A robot's column must turn 185° each way from the front of its fixed base and then meet a stop. A lug on the turning column drags your piece along a straight track at the rear until it meets a buffer.

Datum: the track's middle, at the housing's top face; x points to the turning axis, 337 mm away. The track is 44.4 mm wide, 264 mm long and 60.2 mm deep. On the axis side its wall starts only 41.2 mm down. A cover closes the top.

The lug is 44 mm wide, reaches out to 276 mm from the axis, and spans from 5 mm above the datum to 45 mm below. The column fills everything within 240 mm of the axis. A buffer 36 mm thick stands at each end of the track, centred at x = 20, 20 mm down; it tapers from 60 × 38 mm at the end wall to 55 × 33 mm at its face. It passes on up to 70 kN. Dry, dusty; 400 a year.

The piece needs a nose for the lug to push and a foot that stays captive in the track. The nose is a bar 44 mm wide and 40 mm high that ends 252 mm from the axis, so the lug overlaps it by 24 mm and it clears the column by 12. With 36 mm buffers it can travel 74 mm each way. At 185° the lug has moved it about 68 mm.

The lug pushes about 51 mm outside the track. At 70 kN that is 3.6 kN m on a 40 × 44 mm section, or up to 277 MPa. Mild steel would yield, so it is milled from quenched and tempered 42CrMo4.

Below the bar, a skirt 80 mm long and 20 mm high runs under the buffers and behind the low wall. Its length resists the twist: between its rounded corners it bears over 68 mm, so the walls see up to 55 kN, where a 44 mm foot with the same corners would more than double that. The skirt is 44 mm wide, which leaves 0.2 mm a side for sliding.

The part in FreeCAD (millimetres):

```python
"""Trailing stop."""

import math

import FreeCAD as App
import Part
from FreeCAD import Vector

TOWER_X = -337
STOP_SIZE = (44, 80, 60)
STOP_NOSE_W = 44
STOP_NOSE_R = 252
STOP_NOSE_H = 40


def corners(x, y):
    return [(x, y), (-x, y), (-x, -y), (x, -y)]


def outline(points, radius):
    """A face with square corners, rounded to the radius."""
    points = [Vector(x, y, 0) for x, y in points]
    arcs = []
    for i, p in enumerate(points):
        a = (points[i - 1] - p).normalize() * radius
        b = (points[(i + 1) % len(points)] - p).normalize() * radius
        middle = p + (a + b) * (1 - math.sqrt(0.5))
        arcs.append((p + a, middle, p + b))
    edges = []
    for i, arc in enumerate(arcs):
        edges.append(Part.Arc(*arc).toShape())
        edges.append(Part.LineSegment(arc[2], arcs[(i + 1) % len(arcs)][0]).toShape())
    return Part.Face(Part.Wire(edges))


def rectangle(length, width, radius):
    return outline(corners(length / 2, width / 2), radius)


def stop_outlines():
    """The skirt that runs in the track, and the bar above it, which the column's lug pushes against the buffers."""
    x, tip, nose = STOP_SIZE[0] / 2, -TOWER_X - STOP_NOSE_R, STOP_NOSE_W / 2
    return rectangle(*STOP_SIZE[:2], 6), outline([(-x, -nose), (tip, -nose), (tip, nose), (-x, nose)], 6)


skirt, bar = stop_outlines()
stop = bar.translated(Vector(0, 0, -STOP_NOSE_H)).extrude(Vector(0, 0, STOP_NOSE_H))
stop = stop.fuse(skirt.translated(Vector(0, 0, -STOP_SIZE[2])).extrude(Vector(0, 0, STOP_SIZE[2] - STOP_NOSE_H)))

result = stop.removeSplitter()
Part.show(result)
```
